Behind a motor's resolver a lock nut turns at 3,000 rpm, close to six thin leads. This part keeps them apart and holds the leads' socket. Heights are from the face it is screwed to.
- Face: M2 threads at radius 14.4, at 90 and 270°, for M2 x 5 screws. Outside diameter 32 a rim stands 0.3 higher, cut down to the face by a spot face 6 wide round each thread.
- Resolver: flange 25 diameter, to 0.3; body 22.6, to 11.5.
- Three clamps at 0, 120 and 240°, 4.6 wide, from 0.3 to 1.5, reach in to radius 11.5. Their screw heads, 3.8 across at radius 14.4, stand up to 3.5.
- Nut and shaft end: 9 diameter at most, up to 18.
- Leads: 0.8 thick, pitch 1.25, leave the resolver at radius 10 on the +x side.
- Socket: 3.4 thick, 9.4 wide, with a 1 mm thick flange 11.4 wide. It faces -x, its back at x = -6.8, and takes the plug's push and pull.
- Cover: inside diameter 34 up to 4, where it steps to 32, and 30.95 at 24.
- 10,000 a year.

The leads need a wall on every side of the nut, and the socket needs a firm seat. One cap moulded in PA6-GF30 does both, and insulates.

Its bore is 23 at the rim, just over the resolver's body, with walls 0.85 thick and a roof at 19.8, clear of the shaft's end. From the roof a round baffle hangs down about the nut to 11.9, which is 0.4 above the resolver. With ±0.1 each on the baffle, the resolver and its seat, the gap is 0.1 to 0.7: the baffle never touches the resolver, and a lead can't pass. A baffle 0.3 shorter would leave 0.7, only 0.1 less than a lead; the same tolerances could open that to 1.0, and a lead could then slip under to the nut.

On the +x side an opening 10.8 wide at the rim, narrowing to 8.8, goes through wall and roof, so the leads run straight up and over to the socket. Notches at the rim clear the three clamps.

The socket lies on the roof in a cradle of two jaws. Grooves in them take its flange, so mating forces go into the moulding and not into the leads. The grooves are open at the top, so the socket is glued to stay down in them. Two feet with pads reach down beside the resolver's flange to the screw face.

The model, in build123d:

```python
"""Lead guard. A cap over the resolver. It shuts the turning nut off from the six leads, and carries their socket, facing -x.

The face it is screwed to lies at z = 66 (SHIELD_TO), not at z = 0."""

from math import cos, radians, sin, tan
from build123d import *

DRAFT = 0.5
SHIELD_TO = 66
EAR_HOLE = 2.2
RESOLVER_D = 25
HEEL_H = 0.3
CLAMPS = 3
CLAMP_R = 14.4
CLAMP_T = 1.2
CLAMP_Z = SHIELD_TO + HEEL_H
GUARD_BORE, GUARD_WALL, GUARD_ROOF, GUARD_FROM, GUARD_TO = 23, 0.85, 1, 66.5, 85.8
GUARD_R = 0.5  # the inside corners under the roof; the outside one is a wall more
GUARD_ANGLES = (90, 270)
GUARD_FOOT_W = 4.4
GUARD_PLAY = 0.25
BAFFLE_BORE, BAFFLE_D, BAFFLE_FROM = 14.6, 16.6, 77.9  # 0.4 +-0.3 above the resolver, and so always less than a lead
GATE_W, GATE_X, NOTCH_FOR_CLAMP, SHUT_OFF = 10.8, 7.7, (6.6, 1.5), 3  # the opening for the leads, and a notch over each clamp's toe
CRADLE, CRADLE_PLAY = (4, 13.8), 0.1
COUPLER, COUPLER_PITCH, COUPLER_FLANGE = (3.4, 9.4, 11), 1.25, 1  # thickness, width and mated length
COUPLER_X = -6.8
UP = (Align.CENTER, Align.CENTER, Align.MIN)


def level(z):
    return Plane.XY.offset(z)


def polar(r, angle):
    return r * cos(radians(angle)), r * sin(radians(angle))


def section(*points):
    """A half section through (diameter, z) points, to be revolved about z."""
    with BuildSketch(Plane.XZ) as sketch:
        with BuildLine():
            Polyline(*[(d / 2, z) for d, z in points], close=True)
        make_face()
    return sketch.sketch


def drafted(sketch, height, angle, toward=(0, 0, 1)):
    """The sketch raised or lowered by height; going up, its walls lean in by angle."""
    with BuildPart() as prism:
        extrude(sketch, height, dir=toward)
        draft([face for face in prism.faces() if abs(face.normal_at().Z) < 0.01], level(sketch.bounding_box().min.Z), angle)
    return prism.part


def guard_room():
    """The inside of the lead guard, with the baffle round the nut, the opening for the leads and the notches over the clamps."""
    under, slope, (notch_w, notch_h) = GUARD_TO - GUARD_ROOF, 2 * tan(radians(DRAFT)), NOTCH_FOR_CLAMP
    depth, lean = under - GUARD_FROM, (under - BAFFLE_FROM) * slope
    with BuildPart() as room:
        half = section((0, GUARD_FROM), (GUARD_BORE, GUARD_FROM), (GUARD_BORE - depth * slope, under), (BAFFLE_D, under),
                       (BAFFLE_D - lean, BAFFLE_FROM), (BAFFLE_BORE + lean, BAFFLE_FROM), (BAFFLE_BORE, under), (0, under))
        revolve(half, Axis.Z)
        fillet(room.edges().filter_by(GeomType.CIRCLE).group_by(Axis.Z)[-1], GUARD_R)
        with BuildSketch(level(GUARD_FROM)):
            with Locations((GATE_X, 0)):
                Rectangle(GATE_X, GATE_W, align=(Align.MIN, Align.CENTER))
        extrude(amount=depth + GUARD_ROOF, taper=SHUT_OFF)
        with BuildSketch(level(GUARD_FROM)):
            with PolarLocations(GUARD_BORE / 2, CLAMPS):
                Rectangle(notch_w / 2, notch_w)
        extrude(amount=notch_h, taper=SHUT_OFF)
    return room.part


outside, height, (thick, width, _) = GUARD_BORE / 2 + GUARD_WALL, GUARD_TO - GUARD_FROM, COUPLER
with BuildPart() as guard:
    with Locations(level(GUARD_FROM)):
        Cone(outside, outside - height * tan(radians(DRAFT)), height, align=UP)
    fillet(guard.edges().sort_by(Axis.Z)[-1], GUARD_R + GUARD_WALL)
    # two feet, with pads that reach down beside the resolver's flange
    with BuildSketch(level(GUARD_FROM), mode=Mode.PRIVATE) as feet:
        for angle in GUARD_ANGLES:
            SlotCenterPoint(polar(outside, angle), polar(CLAMP_R, angle), GUARD_FOOT_W)
    add([drafted(foot, CLAMP_Z + CLAMP_T - GUARD_FROM, SHUT_OFF) for foot in feet.sketch.faces()])
    with BuildSketch(level(GUARD_FROM)):
        add(feet.sketch_local)
        Circle(RESOLVER_D / 2 + GUARD_PLAY, mode=Mode.SUBTRACT)
    extrude(amount=SHIELD_TO - GUARD_FROM)
    with Locations(*[polar(CLAMP_R, angle) for angle in GUARD_ANGLES]):
        Hole(EAR_HOLE / 2, GUARD_TO)
    add(guard_room(), mode=Mode.SUBTRACT)
    # cradle, rooted in the roof's round edge: its grooves take the socket's flange, against the plug's push and pull
    with BuildSketch(level(GUARD_TO - GUARD_R), mode=Mode.PRIVATE) as cradle:
        with Locations((COUPLER_X - COUPLER_FLANGE / 2, 0)):
            Rectangle(*CRADLE)
            Rectangle(COUPLER_FLANGE + 2 * CRADLE_PLAY, width + 2 * (COUPLER_FLANGE + CRADLE_PLAY), mode=Mode.SUBTRACT)
            Rectangle(CRADLE[0], width + 2 * CRADLE_PLAY, align=(Align.MAX, Align.CENTER), mode=Mode.SUBTRACT)
            Rectangle(CRADLE[0], width - COUPLER_PITCH, mode=Mode.SUBTRACT)
    add([drafted(jaw, GUARD_R + thick, DRAFT) for jaw in cradle.sketch.faces()])

result = guard.part
```
